The elbow housing of a welding robot has a rear window, 98 mm wide and 108 mm high, through which fitters reach the cable plugs; it needs closing against dust and spatter. Seen from outside and measured from the window's centre, x right and y up, the housing has M4 threads at x ±54, y ±59, a cable leaves through an M16 gland at x 30, y 34 whose thread is 9 mm long with a 5 mm nut, and a cable bracket with two M4 threads hangs inside at x 1 and 17, y -44. Its weight rides on the arm; 1,500 a year.

Everything here lies in one plane, so a flat laser-cut plate does the job without a tool. I take 5052 aluminium, painted. At 4 mm it weighs 124 × 134 × 4 mm³ × 2.68 g/cm³ = 0.18 kg, where steel would weigh 0.52 kg on a moving arm.

The thickness comes from the gland: 9 mm of thread less a 5 mm nut leaves 4 mm. That also makes a firm seat for the bracket, whose cables tug at it.

The plate is 124 by 134 mm, which laps the window by 13 mm on every side and leaves 8 mm from each corner screw's centre to the edge. Corners are rounded to 8 mm. The holes are 4.5 mm for the four cover screws and the two bracket screws, and 16.4 mm for the gland. The gland's nut stays inside the window's edge, so the cover, gland and bracket go on as one unit.

The part in build123d (millimetres):

```python
"""Elbow back cover."""

import math
from typing import NamedTuple
from build123d import *

X, Y, Z = Vector(1, 0, 0), Vector(0, 1, 0), Vector(0, 0, 1)
PITCH = {3: 0.5, 4: 0.7, 5: 0.8, 6: 1, 8: 1.25, 10: 1.5, 11: 1, 12: 1.75, 14: 1, 19: 1}  # ISO 261
TAP_DRILL = {3: 2.5, 4: 3.3, 5: 4.2, 6: 5, 8: 6.8, 10: 8.5, 11: 10, 12: 10.2, 14: 13, 19: 18}
CLEARANCE = {3: 3.4, 4: 4.5, 5: 5.5, 6: 6.6, 8: 9, 10: 11, 12: 13.5}  # ISO 273
COUNTERBORE = {3: 6.5, 4: 8, 5: 10, 6: 11, 8: 15, 10: 18}
WASHER = {4: (4.3, 12, 1), 6: (6.4, 12, 1.6), 8: (8.4, 16, 1.6), 10: (10.5, 20, 2)}  # ISO 7093 and 7089: bore, outside, thickness
LEAD_IN = 0.6
DRILL_POINT = 140


class Holes(NamedTuple):
    """Like holes. kind: drill, tap, ream, spot (flat drill), pocket (milled), seat (a fit with a lead-in), cone (a seal's lead-in) or groove (a ring of that width).
    They open toward way; lead is how much metal may stand above their points, and angle is the drill's point."""
    name: str
    kind: str
    points: list
    way: Vector
    d: float
    depth: float
    lead: float = 0
    angle: int = DRILL_POINT
    width: float = 0


class Screws(NamedTuple):
    """Like screws: their heads bear on points and look toward way; grip is what they clamp."""
    name: str
    points: list
    way: Vector
    d: int
    length: int
    grip: float
    standard: str = "ISO4762"

    def clear(self, lead=0):
        return Holes(self.name, "drill", self.points, self.way, CLEARANCE[self.d], self.grip + 0.5, lead)

    def sunk(self, lead):
        return Holes(self.name, "spot", self.points, self.way, COUNTERBORE[self.d], 0, lead)

    def under_washers(self):
        t = WASHER[self.d][2]
        return self._replace(points=[Vector(p) - self.way * t for p in self.points], grip=self.grip - t)

    def washer_seats(self, lead):
        return self.under_washers().sunk(lead)._replace(d=WASHER[self.d][1] + 2)

    def tapped(self, through=0):
        mouths = [Vector(p) - self.way * self.grip for p in self.points]
        return Holes(self.name, "tap", mouths, self.way, self.d, (through or self.length - self.grip) + 2 * PITCH[self.d])


def seat(origin, way, across=None):
    """A place whose Z looks along way."""
    return Plane(origin, across or (Y if abs(way.X) > 0.9 else X), way).location


def spot(place, *point):
    return (place * Pos(*point)).position


def toward(place, way):
    return spot(place, *way) - place.position


def within(place, *holes):
    """Holes of a link, in the coordinates of the piece that stands at place."""
    back = place.inverse()
    return [h._replace(points=[spot(back, *p) for p in h.points], way=toward(back, h.way)) for h in holes]


ELBOW_RISE = 135


def stay_points(place, z):
    return [spot(place, 18, y, z) for y in (-8, 8)]


PLATE_T = 4
ELBOW_BACK = -122
BACK_COVER_AT, BACK_COVER = seat((ELBOW_BACK, 9, 158), -X, -Y), (124, 134)
ELBOW_STAY_AT = seat((ELBOW_BACK, 0, ELBOW_RISE - 3), X, -Z)
GLAND_AT = BACK_COVER_AT * Pos(30, 34, PLATE_T)
BACK_COVER_SCREWS = Screws("Back cover screw", [spot(BACK_COVER_AT, x, y, PLATE_T) for x in (-54, 54) for y in (-59, 59)], -X, 4, 12, PLATE_T)
ELBOW_STAY_SCREWS = Screws("Elbow stay screw", stay_points(ELBOW_STAY_AT, -PLATE_T), -X, 4, 8, PLATE_T, "ISO7380")
BACK_COVER_HOLES = within(BACK_COVER_AT, BACK_COVER_SCREWS.clear(), ELBOW_STAY_SCREWS.clear())


def figure(points):
    """A face through corners (x, y) or (x, y, radius)."""
    face = Face(Wire.make_polygon([p[:2] for p in points]))
    for x, y, *radius in points:
        if any(radius):
            face = face.fillet_2d(radius[0], [face.vertices().sort_by_distance((x, y, 0))[0]])
    return face if face.normal_at().Z > 0 else -face


def spun(points, origin=(0, 0, 0), way=Z):
    """A solid of revolution through corners (radius, height) or (radius, height, fillet), its height along way."""
    return seat(origin, way) * Rot(0, 0, 7) * Solid.revolve(Plane.XZ * figure(points), 360, Axis.Z)


def pilot_drill(holes):
    """Diameter and full depth of the drill that opens these holes."""
    if holes.kind == "tap":
        return TAP_DRILL[holes.d], holes.depth + 2 * PITCH[holes.d]
    return (holes.d - 0.2, holes.depth + 1) if holes.kind == "ream" else (holes.d, holes.depth)


def drill(table):
    """Cuts a table of holes into the part that is being built."""
    tools = []
    for h in table:
        r, top = h.d / 2, h.lead + 0.2
        if h.kind in ("spot", "pocket"):
            wall = [(r, top), (r, -h.depth), (0, -h.depth)]
        elif h.kind == "seat":
            wall = [(r + LEAD_IN + top, top), (r, -LEAD_IN), (r, -h.depth), (0, -h.depth)]
        elif h.kind == "cone":
            wall = [(r + (h.depth + top) * math.tan(math.radians(h.angle / 2)), top), (r, -h.depth), (0, -h.depth)]
        elif h.kind == "groove":
            wall = [(r + side * h.width / 2, z) for side, z in ((-1, top), (1, top), (1, -h.depth), (-1, -h.depth))]
        else:
            d, deep = pilot_drill(h)
            step = [(r, -h.depth), (d / 2, -h.depth)] if d < h.d else []
            wall = [(r, top), *step, (d / 2, -deep), (0, -deep - d / 2 / math.tan(math.radians(h.angle / 2)))]
        tool = spun(wall if h.kind == "groove" else [(0, top), *wall])
        tools += [Plane(p, z_dir=h.way) * tool for p in h.points]
    if tools:
        add(tools, mode=Mode.SUBTRACT)


with BuildPart() as part:
    with BuildSketch():
        RectangleRounded(*BACK_COVER, 8)
        with Locations(tuple((BACK_COVER_AT.inverse() * GLAND_AT).position)[:2]):
            Circle(8.2, mode=Mode.SUBTRACT)  # gland M16
    extrude(amount=PLATE_T)
    drill(BACK_COVER_HOLES)

result = part.part
```
